Two halves form the pressure hull of a small underwater inspection vehicle, and the crew must see through it. 200 vehicles a year need 400 halves; tooling money is short. Sizes run from the hull's axis and the seam.

- Depth 30 m, fresh or sea water.
- Each half takes one M30 fitting, 33 from the seam, its 40 mm head seated 93 from the axis: on top at the rear, underneath in front. A flat on its stem, 13.5 from centre, sets its angle. It seals with a 31 x 2 O-ring, and a 38 mm nut draws it tight from inside.
- Front: two 20 mm lamps, 54 each side and 45 below the axis, reaching 82 ahead of the seam.
- Rear: the tray's 178 mm bulkhead, cut off level 62 above the axis, its back 10 behind the seam, on four M3 screws at radius 84, 12° above and 55° below horizontal on each side.
- The frame holds M3 studs at radius 100 on the horizontal diameter, and one M3 screw 100.5 above the axis. Its upright M3 bolts stand 106 each side of the axis, 18 ahead of the seam and 18 behind; both halves slide in from ahead, between them.
- The halves part for service and reseal.

Pressure and a clear view ask for a transparent sphere. With 99 radius and a 4 mm wall, 30 m gives 0.3 × 97 / 8 = 3.6 MPa. Near the seam the shell runs into a barrel, 4.2 thick, where the hoop stress nears 0.3 × 93.4 / 4.2 = 6.7 MPa. I mould it in polycarbonate, which yields at about 60 MPa, and since the fittings lie opposite each other, one mould serves: the front half is the rear half turned over. Both therefore carry lamp pods and tray bosses, used or not.

Most walls along the pull have about 1° of draft, the tray bosses half that. A side core forms the port, its flat and a 1.55 mm deep seat that squeezes the 2 mm ring by 22%. The deck there is 4.5 thick.

At the seam each half has a groove 4 wide and 1.2 deep, which leaves 2.4 for a 3 mm cord. Twenty-four teeth inside the groove mesh with the other half's and centre it. Six ears take the closing screws. Ribs stand on both sides of every ear but the one at the deck, and carry the screw load up the shell. Two lugs take the frame's studs.

The part in CadQuery (millimetres):

```python
"""Hull half."""

import cadquery as cq
from math import cos, radians, sin, sqrt, tan

SIDES = (-1, 1)  # port, starboard
SHEET = 5
HULL_R = 99
HULL_WALL = 4
BARREL_R, BORE_R = 95.5, 91.3
FLANGE_R, FLANGE_T = 101, 5
STEP_R, STEP_X = 87, 50.5
DRAFT = 1
EAR_PITCH_R, EAR_TIP_R, EAR_ARC_R, EARS = 100.5, 105.5, 32, 6
RIB_ANGLE, RIB_FOOT = 12, 88
RIB = [(FLANGE_T, 100.5, 2.6), (22, 98, 2.2), (39, 90.5, 1.8)]  # height over the seam, radius of the crest, thickness
LUG_TIP, LUG_W, LUG_SCREW_R = 103.8, 14, 100  # the lugs pass between the frame's upright bolts
POD_Y, POD_Z, POD_R, POD_END, POD_EDGE = 54, 45, 16, 89, 2.5
PORT_X, PORT_D, DECK_R, DECK_TOP, DECK_UNDER = 33, 30, 24, 93, 88.5
SEAL_R = 95
SEAL_GROOVE = (4, 1.2)
TEETH, TOOTH_H, TOOTH_PLAY, TOOTH_LEAD = 24, 2, 0.15, 0.5  # the halves mesh inside the O-ring
PORT_SEAL_SEAT = (36.2, 1.55)
BOSS_R, BOSS_D, BOSS_ANGLES, INSERT_D = 84, 8, (12, 168, 235, 305), 4
KEY_FLAT = 13.5
KEY_PLAY = 0.15
BULKHEAD_X = 5
BULKHEAD_BACK = BULKHEAD_X + SHEET


def polar(r, angle):
    return r * cos(radians(angle)), r * sin(radians(angle))


def turned(profile):
    """The half section through (radius, z) points, revolved about z."""
    return cq.Workplane("XZ").polyline(profile).close().revolve(360, (0, 0, 0), (0, 1, 0))


def cone(bottom, top, height, foot):
    """An upright cone by its two radii, standing on the point foot."""
    return cq.Workplane(obj=cq.Solid.makeCone(bottom, top, height, cq.Vector(*foot)))


def on_sphere(radius, r):
    return r, sqrt(radius**2 - r**2)


def deck_plan(radius, start, height):
    """The flat round the port, seen along the port's axis, drawn 1 above the deck's height."""
    flare = (PORT_X - start) * tan(radians(DRAFT))
    return (
        cq.Workplane("XZ", origin=(0, height + 1, 0))
        .moveTo(radius, PORT_X)
        .lineTo(radius + flare, start)
        .lineTo(-radius - flare, start)
        .lineTo(-radius, PORT_X)
        .threePointArc((0, PORT_X + radius), (radius, PORT_X))
        .close()
    )


def above_deck(height, start):
    """The space over a face of the deck, which leans by the draft."""
    lean = [(height + (PORT_X - z) * tan(radians(DRAFT)), z) for z in (PORT_X + DECK_R + 3, start)]
    section = lean + [(y + 9, z) for y, z in lean[::-1]]
    return cq.Workplane("YZ").polyline(section).close().extrude(DECK_R + 6, both=True)


PORT_FACE = cq.Plane(origin=(0, DECK_TOP, PORT_X), xDir=(0, *polar(1, DRAFT + 90)), normal=(0, *polar(1, DRAFT)))


def hull_skin():
    """All that the mould's cavity forms; z is the pull, y is toward the port fitting."""
    slope = tan(radians(DRAFT))
    barrel_end, step = on_sphere(HULL_R, BARREL_R - 0.4), on_sphere(HULL_R, STEP_R + 0.1)
    ledge = on_sphere(HULL_R, STEP_X)[::-1]
    skin = (
        cq.Workplane("XZ")
        .moveTo(0, 0)
        .lineTo(FLANGE_R, 0)
        .lineTo(FLANGE_R - FLANGE_T * slope, FLANGE_T)
        .lineTo(BARREL_R, FLANGE_T)
        .lineTo(*barrel_end)
        .threePointArc(on_sphere(HULL_R, (barrel_end[0] + step[0]) / 2), step)
        .lineTo(STEP_R, STEP_X)
        .lineTo(*ledge)
        .threePointArc(on_sphere(HULL_R, ledge[0] / 2), (0, HULL_R))
        .close()
        .revolve(360, (0, 0, 0), (0, 1, 0))
    )
    ears = (
        cq.Workplane("XY")
        .polarArray(EAR_TIP_R - EAR_ARC_R, 30, 360, EARS)
        .circle(EAR_ARC_R)
        .extrude(FLANGE_T, taper=DRAFT)
    )
    lugs = (
        cq.Workplane("XY")
        .placeSketch(cq.Sketch().rect(2 * LUG_TIP, LUG_W).vertices().fillet(2))
        .extrude(FLANGE_T, taper=DRAFT)
    )
    skin = skin.union(ears).union(lugs)
    # Deck for the port fitting
    skin = skin.union(deck_plan(DECK_R, FLANGE_T, DECK_TOP).extrude(35)).cut(above_deck(DECK_TOP, FLANGE_T))
    # Ribs on both sides of each screw but the one at the deck
    sections = [
        cq.Workplane("XY", origin=(RIB_FOOT, 0, z)).rect(crest - RIB_FOOT, thick, centered=(False, True)).val()
        for z, crest, thick in RIB
    ]
    rib = cq.Workplane(obj=cq.Solid.makeLoft(sections))
    for ear in (30, 150, 210, 270, 330):
        for angle in (ear - RIB_ANGLE, ear + RIB_ANGLE):
            skin = skin.union(rib.rotate((0, 0, 0), (0, 0, 1), angle))
    # Lamp pods, each with a sunken window
    pod = (
        cone(POD_R + 50 * tan(radians(1.5 * DRAFT)), POD_R, 50, (0, 0, POD_END - 50))
        .faces(">Z")
        .edges()
        .fillet(POD_EDGE)
        .cut(cone(10.5, 11.3, 0.8, (0, 0, POD_END - 0.8)))
    )
    for s in SIDES:
        skin = skin.union(pod.translate((s * POD_Y, POD_Z, 0)))
    return skin


def hull_room():
    """All that the mould's core forms; it reaches 1 past the parting."""
    inner = HULL_R - HULL_WALL
    bore_end = on_sphere(inner, BORE_R - 0.4)
    room = (
        cq.Workplane("XZ")
        .moveTo(0, -1)
        .lineTo(BORE_R, -1)
        .lineTo(*bore_end)
        .threePointArc(on_sphere(inner, BORE_R / 2), (0, inner))
        .close()
        .revolve(360, (0, 0, 0), (0, 1, 0))
    )
    room = room.union(deck_plan(DECK_R - HULL_WALL, 0, DECK_UNDER).extrude(35)).cut(above_deck(DECK_UNDER, -2))
    pod_r = POD_R - HULL_WALL
    for s in SIDES:
        foot = (s * POD_Y, POD_Z, POD_END - HULL_WALL - 50)
        room = room.union(cone(pod_r + 50 * tan(radians(1.5 * DRAFT)), pod_r, 50, foot))
    # Bosses for the tray, each tied to the wall by a rib and cored for an M3 insert
    spread = 2 * 35 * tan(radians(DRAFT / 2))
    rib = (
        cq.Workplane("XY", origin=(BOSS_R + 5, 0, BULKHEAD_BACK))
        .rect(8, 2)
        .workplane(offset=35)
        .rect(8 + spread, 2 + spread)
        .loft(ruled=True)
    )
    for angle in BOSS_ANGLES:
        foot = (*polar(BOSS_R, angle), BULKHEAD_BACK)
        pin = cone(INSERT_D / 2, INSERT_D / 2 - 0.36, 40, foot).intersect(cq.Workplane("XY").sphere(inner + 0.5))
        room = (
            room.cut(rib.rotate((0, 0, 0), (0, 0, 1), angle))
            .cut(cone(BOSS_D / 2, BOSS_D / 2 + 0.45, 45, foot))
            .union(pin)
        )
    width, depth = SEAL_GROOVE
    room = room.union(turned([
        (SEAL_R - width / 2, -1), (SEAL_R + width / 2, -1), (SEAL_R + width / 2, depth), (SEAL_R - width / 2, depth),
    ]))
    below = cq.Workplane("XY", origin=(0, 0, -1))
    room = room.union(below.circle(SEAL_R - width / 2).extrude(TOOTH_H + 1))  # the other half's teeth bear here, in line with the wall
    for radius, count, first in ((EAR_PITCH_R, EARS, 30), (LUG_SCREW_R, 2, 0)):
        screws = (
            cq.Workplane("XY", origin=(0, 0, -1))
            .polarArray(radius, first, 360, count)
            .circle(1.7)
            .extrude(FLANGE_T + 1)
        )
        room = room.union(screws)
    return room


def hull_teeth():
    """The O-ring is stretched over the rear half's teeth, and stays there with the front half off; the front half's teeth enter between them and centre it."""
    wall, floor, slope = SEAL_R - SEAL_GROOVE[0] / 2, SEAL_GROOVE[1], tan(radians(DRAFT))
    tip = wall - TOOTH_PLAY
    root = (radians(180 / TEETH) * BORE_R - TOOTH_PLAY) / 2
    end = root - 2 * TOOTH_H * slope
    ring = turned([
        (BORE_R, TOOTH_H), (BORE_R + 2 * TOOTH_H * slope, -TOOTH_H), (tip - TOOTH_LEAD, -TOOTH_H), (tip, TOOTH_LEAD - TOOTH_H),
        (tip + (floor + TOOTH_H - TOOTH_LEAD) * slope, floor), (SEAL_R, floor), (SEAL_R, TOOTH_H),
    ])
    tooth = (
        cq.Workplane("YZ", origin=(BORE_R - 4, 0, 0))
        .polyline([(-root, TOOTH_H), (-end, -TOOTH_H), (end, -TOOTH_H), (root, TOOTH_H)])
        .close()
        .extrude(8)
        .rotate((0, 0, 0), (0, 0, 1), 90 / TEETH)
        .intersect(ring)
        .solids()
        .val()
    )
    return cq.Workplane("XY").polarArray(0, 0, 360, TEETH).eachpoint(lambda loc: tooth.moved(loc))


def hull_port():
    """What the side core forms: the port with its flat, and its O-ring seat."""
    (seat, seat_depth), deep, slope = PORT_SEAL_SEAT, DECK_TOP - DECK_UNDER, tan(radians(2 * DRAFT))
    key = (
        cq.Workplane("XY")
        .box(5, PORT_D, 4 * deep, centered=(False, True, True))
        .rotate((0, 0, 0), (0, 1, 0), DRAFT)
        .translate((KEY_FLAT + KEY_PLAY, 0, -deep))
    )
    port = (
        cone(PORT_D / 2 + 0.2, PORT_D / 2 + 0.2 + deep * slope, deep, (0, 0, -deep))
        .cut(key)
        .union(cone(seat / 2, seat / 2 + seat_depth * slope, seat_depth, (0, 0, -seat_depth)))
    )
    return cq.Workplane(obj=port.val().moved(PORT_FACE.location))


half = hull_skin().cut(hull_room()).cut(hull_port()).union(hull_teeth())

result = half
```
